We need the piece that a 5.1 kg survey aircraft lands on. It goes under the belly, which curves gently: it lies at z +9 at x −130 and at z −4 at x 240, and some 2 mm higher at 17 mm off centre. Take x forward and z up from the belly at the rear locating hole.

That hole is 6.3 mm across; a slot of 6.3 x 8 mm lies at x 150. Two propellers, 190 mm across, turn at x −160, 168 mm to each side, with their axes at z +64. They must clear 30 mm of turf, also when the aircraft lies on a wing; the wing then touches 848 mm off centre, at z +9.

Two aerials hang from the belly at x 122 (80 mm long) and x 175 (60 mm). The belly drains at x −54, −38 and 190. The crew carries the aircraft here, with its balance point at x 21. Landing puts 150 N on the piece. Build 30 a year, for wet grass.

The propellers set the depth. With the sole at z −92 their tips stand 64 + 92 − 95 = 61 mm off the ground. Lying on a wing, the aircraft banks 6.9° and 41 mm remains.

A keel this deep has to be hollow, and it must hide the aerials without screening them, so I sinter it in PA12. The side walls are 1.2 mm, thinning to 0.9 mm at the rear end, and the sole, which wears, is 3 mm. Three cross webs stiffen the sides. At 150 N two walls 288 mm long carry only 150 / (2 x 1.2 x 288) = 0.2 MPa.

A closed top follows the belly and gives a broad face for glue. Slots in it pass the aerials and the drain water, and each of the four cells has its own cross hole just above the sole. The rear peg locates the keel; the front one has room lengthwise for the print's scatter.

Finger recesses about 7 mm deep lie under the balance point.

CAD program (FreeCAD, mm):

```python
"""Skid. A hollow keel, pegged and bonded to the belly. The fuselage drains through it.

Here x = 0 lies 450 behind the rear locating hole, and z = 0 lies 6.8 below the belly at that hole."""

import math
import FreeCAD as App
import Part
from FreeCAD import Vector

Y = Vector(0, 1, 0)
GLUE = 0.1  # half of it is left under the belly as the bond line
LEAD_IN = 0.5
POWDER_HOLE = 4.2
JOINER_X = 480
BODY = [(26, 16, 58, 73, 75, 90, 0, 0), (80, 23, 47, 70, 72, 95, 0, 0), (150, 30, 37, 67, 69, 98, 0, 0), (220, 34, 28, 65, 67, 101, 0, 0),
        (286, 38, 20, 63, 65, 103, 0, 0), (312, 48, 17, 66, 69, 104, 1, 0.8), (345, 48, 14, 62, 74, 105, 1, 0.55), (405, 48, 9, 56, 84, 108, 1, 0.15),
        (470, 48, 6, 52, 94, 111, 1, 0), (540, 48, 4, 50, 105, 115, 1, 0), (620, 48, 3, 49, 111, 118, 1, 0), (690, 48, 3, 50, 108, 118, 1, 0),
        (735, 48, 4, 52, 99, 117, 0.85, 0), (780, 48, 5, 56, 80, 115, 0.35, 0), (835, 47, 7, 59, 64, 114, 0, 0), (900, 45, 10, 60, 62, 112, 0, 0),
        (960, 42, 14, 60, 62, 109, 0, 0), (1010, 36, 19, 60, 62, 103, 0, 0), (1050, 28, 29, 60, 62, 93, 0, 0), (1079, 17, 42, 60, 61, 81, 0, 0),
        (1093, 9, 51, 60, 61, 70, 0, 0), (1100, 3.5, 57, 60, 61, 64, 0, 0)]
ROUND = [(1, 0), (1, 0.34), (0.9, 0.67), (0.67, 0.9), (0.34, 1), (0, 1)]  # control points of a quarter section
SADDLE = [(1, 0), (0.7, 0.02), (0.74, 0.5), (0.56, 0.95), (0.27, 1), (0, 1)]
CAP_X = BODY[0][0]
TAIL_X = 405
NOSE_X = 772
LIMBER = 6
KEEL = 85  # from z = 0 down to the sole
SOLE, KEEL_TOP = (-KEEL, 332, 620, 13), (26, 318, 710, 18)  # z, from x to x, half width; the top lies inside the fuselage
KEEL_WALL, SOLE_THICK, KEEL_WEBS, KEEL_PEGS, PEG_D = 1.2, 3, (TAIL_X, JOINER_X, 560), (450, 600), 6
KEEL_SLOTS, KEEL_DRAINS = ((350, 402), (408, 440), (488, 552), (564, 592), (612, 660)), (398, 420, 515, 606)
GRIP_X, GRIP_Z, GRIP_SIZE, GRIP_Y = 470, -21, (76, 22), 9  # finger recesses under the centre of gravity


def block(x0, x1, y0, y1, z0, z1):
    return Part.makeBox(x1 - x0, y1 - y0, z1 - z0, Vector(x0, y0, z0))


def fair(points):
    curve = Part.BSplineCurve()
    curve.interpolate(Points=points, Parameters=[float(k) for k in range(len(points))])
    return curve.toShape()


def closed(*edges):
    """A wire of curves, with a straight line from the end of each to the start of the next."""
    path = []
    for a, b in zip(edges, (*edges[1:], edges[0])):
        path += [a, Part.LineSegment(a.valueAt(a.LastParameter), b.valueAt(b.FirstParameter)).toShape()]
    return Part.Wire(path)


def rounded(points, radii):
    """A closed polygon with an arc at each corner."""
    arcs = []
    for k, (p, r) in enumerate(zip(points, radii)):
        a = (points[k - 1] - p).normalize()
        b = (points[(k + 1) % len(points)] - p).normalize()
        middle = (a + b).normalize()
        angle = a.getAngle(b) / 2
        reach = r / math.tan(angle)
        arcs.append(Part.Arc(p + a * reach, p + middle * (r / math.sin(angle) - r), p + b * reach).toShape())
    return closed(*arcs)


def body_row(x):
    """The fuselage's row at x, on curves through BODY that never overshoot it."""
    k = min(max(sum(r[0] <= x for r in BODY) - 1, 0), len(BODY) - 2)
    rate = lambda j: [(v - u) / (BODY[j + 1][0] - BODY[j][0]) for u, v in zip(BODY[j], BODY[j + 1])]
    slope = lambda j: [2 * p * q / (p + q) if p * q > 0 else 0 for p, q in zip(rate(max(j - 1, 0)), rate(min(j, len(BODY) - 2)))]
    h = BODY[k + 1][0] - BODY[k][0]
    t = (x - BODY[k][0]) / h
    return [(1 + 2 * t) * (1 - t) ** 2 * a + t * (1 - t) ** 2 * h * p + t * t * (3 - 2 * t) * b + t * t * (t - 1) * h * q
            for a, b, p, q in zip(BODY[k], BODY[k + 1], slope(k), slope(k + 1))]


def body_arch(x, half, foot, crown, flare):
    """Points from one side over the crown (or under the belly) to the other."""
    net = [[a + (b - a) * flare for a, b in zip(p, q)] for p, q in zip(ROUND, SADDLE)]
    quarter = [[sum(math.comb(5, i) * (k / 8) ** i * (1 - k / 8) ** (5 - i) * net[i][j] for i in range(6)) for j in (0, 1)] for k in range(9)]
    return [Vector(x, half * u, foot + (crown - foot) * v) for u, v in quarter + [(-u, v) for u, v in quarter[-2::-1]]]


def body_section(x):
    _, half, belly, foot, top, crown, flare, under = body_row(x)
    return closed(fair(body_arch(x, half, top, crown, flare)), fair(body_arch(x, half, foot, belly, under)[::-1]))


def fuselage(x0, x1):
    """The fuselage from x0 to x1."""
    count = 41 if x0 < TAIL_X - 20 else 21
    sections = [body_section(x1 - (x1 - x0) * (1 - k / (count - 1))) for k in range(count)]
    return Part.makeLoft(sections, True, False, False, 8)


def keel_body(wall=0.0):
    """From the sole up into the fuselage, tapered to both ends; with wall, the room inside."""
    wires = []
    for z, rear, front, half in (SOLE, KEEL_TOP):
        rear, front, half = rear + 2 * wall, front - 4 * wall, half - wall
        side = [(rear, half / 2), (rear + 70, half), (front - 50, half), (front, half / 2)]
        points = [Vector(x, -y, z) for x, y in side] + [Vector(x, y, z) for x, y in side[::-1]]
        wires.append(rounded(points, [200 if abs(p.y) > 0.9 * half else 0.45 * half for p in points]))
    return Part.makeLoft(wires, True, True)


def keel_cuts(grow=0.0):
    """The finger recesses, or the walls round them."""
    length, height = (size + 2 * grow for size in GRIP_SIZE)
    r = height / 2
    x0, x1 = GRIP_X - length / 2 + r, GRIP_X + length / 2 - r
    cuts = []
    for side in (1, -1):
        y = side * (GRIP_Y - grow)
        slot = closed(Part.Arc(Vector(x1, y, GRIP_Z - r), Vector(x1 + r, y, GRIP_Z), Vector(x1, y, GRIP_Z + r)).toShape(),
                      Part.Arc(Vector(x0, y, GRIP_Z + r), Vector(x0 - r, y, GRIP_Z), Vector(x0, y, GRIP_Z - r)).toShape())
        cuts.append(Part.Face(slot).extrude(Y * (20 * side)))
    return cuts


def wire(d, length, edge):
    bar = Part.makeCylinder(d / 2, length)
    return bar.makeChamfer(edge, [e for e in bar.Edges if isinstance(e.Curve, Part.Circle)])


body = [fuselage(*ends) for ends in ((CAP_X, TAIL_X), (TAIL_X, NOSE_X))]
hull = lambda drop: [part.translated(Vector(0, 0, -drop)) for part in body]

room = keel_body(KEEL_WALL).cut(
    [*hull(KEEL_WALL), block(0, 900, -60, 60, -2 * KEEL, SOLE_THICK - KEEL), *keel_cuts(KEEL_WALL),
     *(block(x - KEEL_WALL / 2, x + KEEL_WALL / 2, -60, 60, -KEEL, 60) for x in KEEL_WEBS)])

skid = keel_body()
skid = skid.makeFillet(2, [e for e in skid.Edges if e.CenterOfMass.z < 0.01 - KEEL])
skid = skid.cut([*hull(GLUE / 2), *keel_cuts()])
skid = skid.cut(room)
skid = skid.cut(
    [*(block(x0, x1, -LIMBER, LIMBER, body_row(x1)[2] - 4, 60) for x0, x1 in KEEL_SLOTS),
     *(Part.makeCylinder(POWDER_HOLE / 2, 60, Vector(x, -30, SOLE_THICK + POWDER_HOLE / 2 + 0.3 - KEEL), Y) for x in KEEL_DRAINS)])
skid = skid.fuse([wire(PEG_D, 4, LEAD_IN).translated(Vector(x, 0, body_row(x)[2] - 1)) for x in KEEL_PEGS])

result = skid.removeSplitter()
Part.show(result)
```
